- Keeps an aluminium piston from touching the bore of its air cylinder.
- Sits in a groove round the piston: 46.9 mm root, 8.2 mm wide, between lands of 49.6 mm.
- Slides in an anodised bore of 50.05 mm, greased, at up to 800 mm/s.
- Side force: 145 N with the rod fully out.
- Must go over the lands by hand, without tools that could scratch them.
- 5 to 60 °C.
- 20,000 a year.

Acetal slides well on anodised aluminium and springs back after being opened, which suits a ring that must pass a 49.6 mm land. A 2 mm split lets it open, and gives it room to lengthen when warm.

It is 1.5 mm thick, so it stands at 49.9 mm: 0.075 mm a side from the bore. The lands are 0.225 mm away, and the ring touches long before they do. A width of 7.8 mm leaves 0.4 mm of play in the groove and, once the ring has worn in, spreads the load to 145 / (49.9 × 7.8) = 0.37 MPa.

The ring is injection moulded with its split already in it. The mould parts round the middle, and both halves taper by 0.6 degrees. The edges therefore lie about 0.04 mm a side below the crown. A new ring bears on that crown alone, at far more than 0.37 MPa, until it has worn in. The inside tapers as much, so bedding in fully brings the piston about 0.08 mm nearer the bore, and the lands still clear it by 0.225 − 0.075 − 0.08 = 0.07 mm. The gate sits opposite the split.

The model, in build123d:

```python
"""Wear ring."""

import math
from build123d import *

BORE = 50
WEAR_T = 1.5
WEAR_W = 7.8
WEAR_RUN = 0.15
WEAR_GAP = 2
WEAR_DRAFT = 0.6
BARREL_BORE = BORE + 0.05  # as honed; 50 H9 once it is anodised


def tan(degrees):
    return math.tan(math.radians(degrees))


WEAR_ID = BARREL_BORE - WEAR_RUN - 2 * WEAR_T


def half_section(points):
    """The outline (diameter, z) of a round piece or bore, on one side of the z axis."""
    with BuildSketch(Plane.XZ) as outline:
        with BuildLine():
            Polyline(*[(d / 2, z) for d, z in points], close=True)
        make_face()
    return outline.sketch


outer, lean = WEAR_ID + 2 * WEAR_T, WEAR_W * tan(WEAR_DRAFT)
with BuildPart() as ring:
    revolve(half_section([(WEAR_ID, 0), (outer, 0), (outer - lean, WEAR_W / 2), (WEAR_ID + lean, WEAR_W / 2)]), Axis.Z)
    mirror(about=Plane.XY)
    with Locations((0, BORE / 2)):
        Box(WEAR_GAP, BORE / 2, 2 * WEAR_W, mode=Mode.SUBTRACT)

result = ring.part
```
